This part joins a folding spray boom to a drone's landing gear. It sits on a level 12 mm tube, which is the datum. The boom's pivot, an M5 bolt parallel to the tube, lies 26 mm away from it. A 3 mm cross hole in the tube sets the part pointing 13° below level. The boom ends in a piece 20 mm square; from 13 mm outside the pivot inward it thins to an 11.6 mm blade, with a 1.2 mm nylon washer on each side. The bolt squeezes this stack to give 6 N m of friction, which must not turn the part on its tube. By hand the boom swings up to a stop just past upright. Chemicals and knocks are normal. Two a drone, 200 a year.

The 6 N m must not slip, so a 3 mm spring pin goes through part and tube. At the tube's 6 mm radius it carries 6,000 / 12 = 500 N on each side. An M4 pinch screw behind the tube closes a 1.5 mm saw cut and takes out the play in the 12.15 mm bore.

The body is a 20 mm square bar of 6061, milled, 53 mm long. The 14 mm gap takes blade and washers. That leaves cheeks of 3 mm, thin enough for the bolt to close them on the washers.

The gap's floor lies 13 mm behind the pivot. With both pieces 20 mm high, their corners meet at 180° - 2 x atan(10/13) = 105°. Since the fork points 13° down, the boom stops at 92° above level, so the stop needs no extra piece.

The model, in CadQuery:

```python
"""Root fork. The pivot runs along y through the origin, the tube parallel to it through x = -26. x points along the fork to the boom, 13° below level once mounted."""

import cadquery as cq

CLEAR = {3: 3.4, 4: 4.5, 5: 5.5}  # ISO 273 clearance holes
LEAD = 0.5  # lead-in chamfer of the tube's bore
SLIT = 1.5  # saw cut of a pinch clamp
SLIDE = 0.15
PIN_D = 3
BAR_D = 12
ROOT_OFFSET = 26
ROOT_SCREW = 37
HINGE_W, HINGE_L, HINGE_THROAT, FORK_GAP, PIVOT_D = 20, 43, 13, 14, 5.1  # the cheeks are thin enough to close on the washers


def fork_blank():
    r = HINGE_W / 2
    return (
        cq.Workplane("XZ")
        .moveTo(0, -r)
        .threePointArc((r, 0), (0, r))
        .lineTo(-HINGE_L, r)
        .lineTo(-HINGE_L, -r)
        .close()
        .extrude(r, both=True)
        .edges("|Y and <X")
        .fillet(1.5)
        .cut(
            cq.Workplane("XY")
            .box(HINGE_L, FORK_GAP, HINGE_L, centered=(False, True, True))
            .translate((-HINGE_THROAT, 0, 0))
        )
        .copyWorkplane(cq.Workplane("XZ", origin=(0, -r, 0)))
        .pushPoints([(0, 0)])
        .hole(PIVOT_D)
    )


r = HINGE_W / 2
bar_bore = BAR_D + SLIDE
fork = (
    fork_blank()
    .copyWorkplane(cq.Workplane("XZ", origin=(0, -r, 0)))
    .pushPoints([(-ROOT_OFFSET, 0)])
    .hole(bar_bore)
    .edges("%CIRCLE")
    .filter(lambda e: abs(e.radius() - bar_bore / 2) < 1e-4)
    .chamfer(LEAD)
)
fork = (
    fork.copyWorkplane(cq.Workplane("XY", origin=(0, 0, r)))
    .pushPoints([(-ROOT_OFFSET, 0)])
    .hole(PIN_D)
    .pushPoints([(-ROOT_SCREW, 0)])
    .hole(4)
    .pushPoints([(-ROOT_SCREW, 0)])
    .hole(CLEAR[4], r)
)
slit = (
    cq.Workplane("XY")
    .box(HINGE_L, HINGE_W, SLIT, centered=(False, True, True))
    .translate((-ROOT_OFFSET - HINGE_L, 0, 0))
)

result = fork.cut(slit)
```
